Two of these posts carry the overhead frame of a food workstation and hide its cables; 240 a year, hosed down daily and open to food. Measured up from the plate that each stands on, a deck 10 mm thick meets it at 97, a 50 mm square crossbar joins its inner side with its middle at 530, and the frame's 50 mm square elbow begins at 919. The frame weighs about 11 kg with its centre 400 mm forward, so each post takes some 22 N m; a camera hangs 750 mm forward and should not sag visibly, and up to four 4 mm cables enter from the inner side at 37, in the closed cabinet under the deck, and partly leave into the crossbar.

Square tube does three jobs here: it is the post, the cable duct and a flat face for the welds. I take 50 x 50 mm to run flush into elbow and crossbar, in bare 304, because a coat could chip over food.

A 2 mm wall is ample. With its rounded corners the section modulus is 5,700 mm³, so 22 N m gives 22,000 / 5,700 = 3.9 MPa. Above the deck the post leans by 0.0006 rad, which lowers the camera by about 0.5 mm, and that can be calibrated out.

The tube is sawn to 919 mm. Two 24 mm holes are drilled in a jig through the inner wall only, at 37 and 530 mm. The lower one has room for a grommet and four cables. The crossbar's weld encloses the upper one, so no opening is left to the water.

The part in OpenSCAD (millimetres):

```openscad
// Upright.

$fn = 96;

LEDGE_Z = 643;
PLATE_T = 10;
TIER_Z = LEDGE_Z + PLATE_T;
THIN = 2;
TUBE = 50;
ELBOW_R = 68;
TOP_Z = 1640;
CROSSBAR_Z = 1183;
EYE_D = 24;
EYE_Z = 690;
eps = 0.2;

module oblong(w, h, radius) {
    offset(r = radius)
        square([w - 2 * radius, h - 2 * radius], center = true);
}

UPRIGHT_L = TOP_Z - ELBOW_R - TIER_Z;

module on_top(side, z) {
    translate([0, side / 2, z])
        rotate([-90, 0, 0])
            children();
}

module upright_holes() {
    // cable ways
    for (z = [EYE_Z, CROSSBAR_Z])
        on_top(TUBE, z - TIER_Z)
            translate([0, 0, -THIN - eps])
                cylinder(d = EYE_D, h = THIN + 2 * eps);
}

side = TUBE;
wall = THIN;
length = UPRIGHT_L;

difference() {
    linear_extrude(height = length)
        difference() {
            oblong(side, side, 2 * wall);
            oblong(side - 2 * wall, side - 2 * wall, wall);
        }
    upright_holes();
}
```
